Carries the rotor of a 3000 rpm servo motor. Datum: the mounting flange's face, positive to the rear.

- Customer's coupling: 24 k6 x 50 plain end in front of 0, M8 centre thread.
- Lip seal for a 30 mm shaft, 5 to 12, pushed on from the front.
- Front bearing 30 x 55 x 13, 16 to 29, pressed on from the front; fixes the shaft both ways.
- Four rotor cores, bore 32.00, 60 to 180, with a 5 mm ring (bore 31.97) against each end, all pressed on from the rear.
- Rear bearing 25 x 52 x 15, from 213.
- A 22 mm opening at 231 to 237.
- Encoder hub: 1:10 cone, 10 mm at its large end at 240, drawn on by a central M4 screw.
- Loads: 45.1 N m peak; 560 N across the shaft at -25, or 180 N along it.
- 1,500 a year.

Parts arrive from both ends, so the shaft has one 37 mm collar, from 29 to 55, and steps down each way. The collar stops the front bearing on one side and the first ring on the other. A circlip groove, 28.6 mm across, holds the bearing from the front.

It is turned from C45 bar. The seal track is induction hardened and the seats are ground between the 60° centres at the two ends.

The track is 29.9 mm, just under the 30.01 mm journal, so the bearing slides over it. A 20° cone from 27.3 mm opens the seal's lip. The core seat is 32.05 mm for a 0.05 press fit, and drops to 31.05 behind the rings, which makes the rear bearing's shoulder. The neck is 20 mm, 1 mm clear all round.

Stresses are low: 16 × 45,100 / (π × 24³) = 17 MPa in torsion at the shaft end, and 10 MPa in bending at the circlip groove from 560 N × 41 mm.

CAD program (build123d, mm):

```python
"""Shaft."""

import math
from build123d import *

EDGE = 0.5  # lead-in chamfers
TAP_DRILL = {2.5: 2.05, 3: 2.5, 4: 3.3, 5: 4.2, 6: 5, 8: 6.8, 10: 8.5}
DRILL_POINT = 140
FRONT_BEARING, FRONT_BEARING_X = (30, 55, 13), 16
REAR_BEARING, REAR_BEARING_X = (25, 52, 15), 213
TRACK_D, TRACK_LEAD_D, TRACK_LEAD_ANGLE = 29.9, 27.3, 20  # DIN 3760: 30 h11, low enough for the bearing to pass, and its lead-in cone
FRONT_CLIP = (28.6, 37, 1.5)  # DIN 471: groove, outside, thickness
CLIP_PLAY = 0.1
TIGHT = 0.01
FRONT_BEARING_END = FRONT_BEARING_X + FRONT_BEARING[2]
STACK_X = 60
STACK_L = 120
CORE_BORE = 32
CORE_SHRINK = 0.05
RING_T = 5
SHAFT_END_D, SHAFT_END_L = 24, 50
SHAFT_END_THREAD, SHAFT_END_CENTRE_D, STUB_CENTRE_D, CENTRE_ANGLE = (8, 19, 25), 12.2, 6.7, 60  # DIN 332 D
COLLAR_D, NECK_D = 37, 20
STUB_D, STUB_X, STUB_L, STUB_TAPER, STUB_THREAD = 10, 240, 14, 1 / 10, (4, 13, 16)  # the encoder's 1:10 cone


def outline(points, plane=Plane.XZ):
    """A closed sketch through the points; a third number rounds that corner."""
    with BuildSketch(plane) as sketch:
        Polygon(*[point[:2] for point in points], align=None)
        for u, v, radius in (point for point in points if len(point) == 3):
            fillet(sketch.vertices().sort_by_distance((u, v, 0))[0], radius)
    return sketch.sketch


def tapped_hole(thread, tapped, drilled):
    """The room of a blind tapped hole, down from z = 0, with the drill's point."""
    core = TAP_DRILL[thread] / 2
    point = core / math.tan(math.radians(DRILL_POINT / 2))
    with BuildPart() as hole:
        revolve(outline([(0, 0), (thread / 2, 0), (thread / 2, -tapped), (core, -tapped), (core, -drilled), (0, -drilled - point)]), Axis.Z)
    return hole.part


def facing_front(z):
    """A face that looks toward the shaft end. Its y runs the other way."""
    return Plane((0, 0, z), x_dir=(1, 0, 0), z_dir=(0, 0, -1))


STACK_END = STACK_X + STACK_L
JOURNAL_D, REAR_JOURNAL_D, CORE_SEAT_D = FRONT_BEARING[0] + TIGHT, REAR_BEARING[0] + TIGHT, CORE_BORE + CORE_SHRINK
LEAD_D = CORE_SEAT_D - 2 * EDGE  # leads the core on, and is the rear bearing's shoulder
TRACK_X = (TRACK_D - TRACK_LEAD_D) / 2 / math.tan(math.radians(TRACK_LEAD_ANGLE))
SHAFT_STEPS = [(COLLAR_D, FRONT_BEARING_END, STACK_X - RING_T), (CORE_SEAT_D, STACK_X - RING_T, STACK_END + RING_T + 1), (LEAD_D, STACK_END + RING_T + 1, REAR_BEARING_X),
               (REAR_JOURNAL_D, REAR_BEARING_X, REAR_BEARING_X + REAR_BEARING[2] + 1), (NECK_D, REAR_BEARING_X + REAR_BEARING[2] + 1, STUB_X - 1)]


def stepped(steps):
    """The contour of a stepped shaft, each free corner chamfered."""
    points = []
    for k, (d, start, end) in enumerate(steps):
        rises, falls = k == 0 or steps[k - 1][0] < d, k == len(steps) - 1 or steps[k + 1][0] < d
        points += [(d / 2 - EDGE, start), (d / 2, start + EDGE)] if rises else [(d / 2, start)]
        points += [(d / 2, end - EDGE), (d / 2 - EDGE, end)] if falls else [(d / 2, end)]
    return list(dict.fromkeys(points))


def stub_radius(z):
    """Of the encoder's cone, z behind the face of its hub."""
    return (STUB_D - STUB_TAPER * z) / 2


SHAFT_END = stepped([(SHAFT_END_D + TIGHT, -SHAFT_END_L, 0)])[:2] + [((SHAFT_END_D + TIGHT) / 2, 0)]
SEAL_TRACK = [(TRACK_LEAD_D / 2, 0), (TRACK_D / 2, TRACK_X), (TRACK_D / 2, FRONT_BEARING_X)]
FRONT_JOURNAL = [(JOURNAL_D / 2, FRONT_BEARING_X + EDGE), (JOURNAL_D / 2, FRONT_BEARING_END)]
STUB = [(stub_radius(-1), STUB_X - 1), (stub_radius(STUB_L - EDGE), STUB_X + STUB_L - EDGE), (stub_radius(STUB_L) - EDGE, STUB_X + STUB_L)]
SHAFT_CONTOUR = [*SHAFT_END, *SEAL_TRACK, *FRONT_JOURNAL, *stepped(SHAFT_STEPS), *STUB]

with BuildPart() as shaft:
    revolve(outline([(0, -SHAFT_END_L), *SHAFT_CONTOUR, (0, STUB_X + STUB_L)]), Axis.Z)
    with BuildSketch(Plane.XY.offset(FRONT_BEARING_X)):
        Circle(COLLAR_D / 2)
        Circle(FRONT_CLIP[0] / 2, mode=Mode.SUBTRACT)
    extrude(amount=-FRONT_CLIP[2] - CLIP_PLAY, mode=Mode.SUBTRACT)
    for end, thread, mouth in ((facing_front(-SHAFT_END_L), SHAFT_END_THREAD, SHAFT_END_CENTRE_D), (Plane.XY.offset(STUB_X + STUB_L), STUB_THREAD, STUB_CENTRE_D)):
        with Locations(end):
            CounterSinkHole(thread[0] / 2, mouth / 2, thread[1], CENTRE_ANGLE)
            add(tapped_hole(*thread), mode=Mode.SUBTRACT)

result = shaft.part
```
